An exoskeleton's leg hangs from its hip drive on this crank. Datum: the hip axis and the drive's output face; x runs down the leg.

The output has a 20 mm pilot, six M5 and two 5 mm dowels on a 40 mm circle, the dowels on x, the screws from 30° off it. A fork that carries the leg's side hinge bolts to the same face of the crank, from x = 72 to 112, 50 mm wide, with M6 at x = 80 and 102, 14 mm to each side. That hinge lies at x = 92, 76 mm from the face on the drive's side.

The crank also ends the hip's travel of 140°. A fixed block, 40° long between radii of 28.5 and 42.5 mm, reaches 7.5 mm past the output face and stands opposite the leg at mid-travel. It meets a buffer at each end, 22° long, 8 mm high, between radii of 29.5 and 41.5 mm.

Every loaded step puts 730 N on the hinge. Stop blows reach 130 N·m. Build 200 a year, for left and right.

Each step bends this plate, so fatigue decides. I mill it from 7075-T6, 10 mm thick.

The hinge stands 81 mm from the plate's middle: 730 N × 81 mm = 59 N·m. A window between disc and fork saves weight, but I keep it 16 mm wide. That leaves 34 × 10 mm and 104 MPa. At 24 mm wide the stress would be 136 MPa, too near the alloy's fatigue strength of about 160.

The disc is 90 mm across, enough to close the stop's track on its outside. The track is 8 mm deep, between radii of 28 and 43 mm. Its length is travel, block and two buffers: 140 + 40 + 44 = 224°. It lies opposite the leg, so the thin floor that it leaves is away from the bending.

The stem flows into the disc with 30 mm radii. The crank is symmetrical about its length and fits both hips.

The part in CadQuery (millimetres):

```python
"""Hip crank. x = y = 0 is the hip axis; the drive's output face lies at z = -38, with the drive toward +z and the crank below."""

import math
import cadquery as cq

ABDUCT_DOWN = 92
RANGE = {"blade": (-10, 14), "swing": (-20, 70), "shoulder": (-32, 152), "hip": (-20, 120), "abduction": (-25, 25), "knee": (0, 120),
         "swivel": (-60, 60), "pitch": (-45, 45), "roll": (-10, 10)}
CLEAR = {3: 3.4, 4: 4.5, 5: 5.5, 6: 6.6, 8: 9}
SLIP = 0.02
LEAD = 0.5
OUTPUT_Z, PILOT_D = -38, 20
TRACK_R, TRACK_DEPTH = (28, 43), 8
STOP_BLOCK_ARC = 40
BUFFER_ARC = 22


def both(v):
    return (-v, v)


def travel(joint):
    return RANGE[joint][1] - RANGE[joint][0]


BIG_WIDTH, BIG_NOSE = 50, 20  # shoulder swing and hip abduction
CRANK_R = 45
CRANK_T = 10
FORK_BOLTS = [(x, y) for x in (80, 102) for y in both(14)]
OUTPUT = cq.Workplane("XY", origin=(0, 0, OUTPUT_Z))


def sector(radii, middle, arc, corner, depth):
    """A piece of a ring, with round corners."""
    def point(radius, angle):
        a = math.radians(angle)
        return (radius * math.cos(a), radius * math.sin(a))

    start, end = middle - arc / 2, middle + arc / 2
    return (
        OUTPUT.moveTo(*point(radii[0], start))
        .lineTo(*point(radii[1], start))
        .threePointArc(point(radii[1], middle), point(radii[1], end))
        .lineTo(*point(radii[0], end))
        .threePointArc(point(radii[0], middle), point(radii[0], start))
        .close()
        .extrude(-depth)
        .edges("|Z").fillet(corner)
    )


def crank(plan, joint):
    """The disc on a drive's output, with the track for its stop."""
    track = sector(TRACK_R, 180, travel(joint) + STOP_BLOCK_ARC + 2 * BUFFER_ARC, 3, TRACK_DEPTH)
    return (
        plan.faces(">Z").workplane(origin=(0, 0, OUTPUT_Z))
        .cskHole(PILOT_D, PILOT_D + 2 * LEAD, 90)
        .polarArray(20, 30, 360, 6).hole(CLEAR[5])  # M5
        .pushPoints([(20, 0), (-20, 0)]).hole(5 + SLIP)  # 5 mm; they carry the torque
        .cut(track)
    )


def stem(radius, end, half, corner, blend):
    arm = (
        OUTPUT.moveTo(end / 2, 0).rect(end, 2 * half).extrude(-CRANK_T)
        .edges("|Z and >X").fillet(corner)
    )
    return (
        OUTPUT.circle(radius).extrude(-CRANK_T)
        .union(arm)
        .edges("|Z").edges("<X").fillet(blend)
    )


part = crank(stem(CRANK_R, ABDUCT_DOWN + BIG_NOSE, BIG_WIDTH / 2, 6, 30), "hip")
part = (
    part.faces(">Z").workplane(origin=(0, 0, OUTPUT_Z))
    .pushPoints(FORK_BOLTS).hole(CLEAR[6])
)
window = OUTPUT.moveTo(58, 0).rect(24, 16).extrude(-CRANK_T).edges("|Z").fillet(7)

result = part.cut(window)
```
